Inside a control bay, the cables and the air tube of a hinged front flap run along the floor before they fan out to their terminals. They need something to be tied to.

- The floor is 2.5 mm steel sheet, coated after all welding. It should get no extra holes.
- Cable ties sit at 0, 55, 160, 280 and 400 mm, measured from the left one. The bundle is 13 mm thick there at first, then 11, 11, 4 and 4 mm.
- The underside of the bundle runs 23 mm above the floor.
- At the left end the bundle leaves in a free loop to the flap, which swings 90 degrees. Allow a tug of 50 N along the bundle.
- A tie must be easy to thread round the part by hand, and edges must not cut it.
- Dry, 5 to 40 C.
- One in each product, 200 a year.

A round rod bent to a flat U and welded to the floor by its two ends does this without a hole in the sheet. Ties can go anywhere along it, and a round rod has no edge to cut them.

The rod is 6 mm thick and its middle lies 20 mm up, which puts the bundle at the 23 mm asked. Below it 17 mm stay free for threading a tie.

The legs stand 450 mm apart. With bends of 9 mm radius on the rod's middle line, 432 mm are straight, so the outer ties, 400 mm apart, sit 16 mm clear of the bends.

A tug of 50 N along the bundle puts 25 N on each leg. At the left tie the bundle's middle lies 29.5 mm above the floor. On that lever it is 740 N mm, or 35 MPa in a 6 mm rod.

S235 suits both the bending and the weld to the steel floor, and the bar is coated together with it.

The model, in build123d:

```python
"""Floor tie bar."""

from collections import namedtuple
from build123d import *

TieBar = namedtuple("TieBar", "length height")  # between the legs' middles, and from the sheet to the rod's middle
TIE_ROD, TIE_ROD_BEND = 6, 9
FLOOR_BAR = TieBar(450, 20)


def tie_bar_line(bar):
    return [Vector(side * bar.length / 2, 0, z) for side, z in ((-1, 0), (-1, bar.height), (1, bar.height), (1, 0))]


bar = FLOOR_BAR

with BuildPart() as rod:
    with BuildLine() as path:
        FilletPolyline(*tie_bar_line(bar), radius=TIE_ROD_BEND)
    with BuildSketch():
        with Locations(tie_bar_line(bar)[0]):
            Circle(TIE_ROD / 2)
    sweep(path=path.wire())

result = rod.part
```
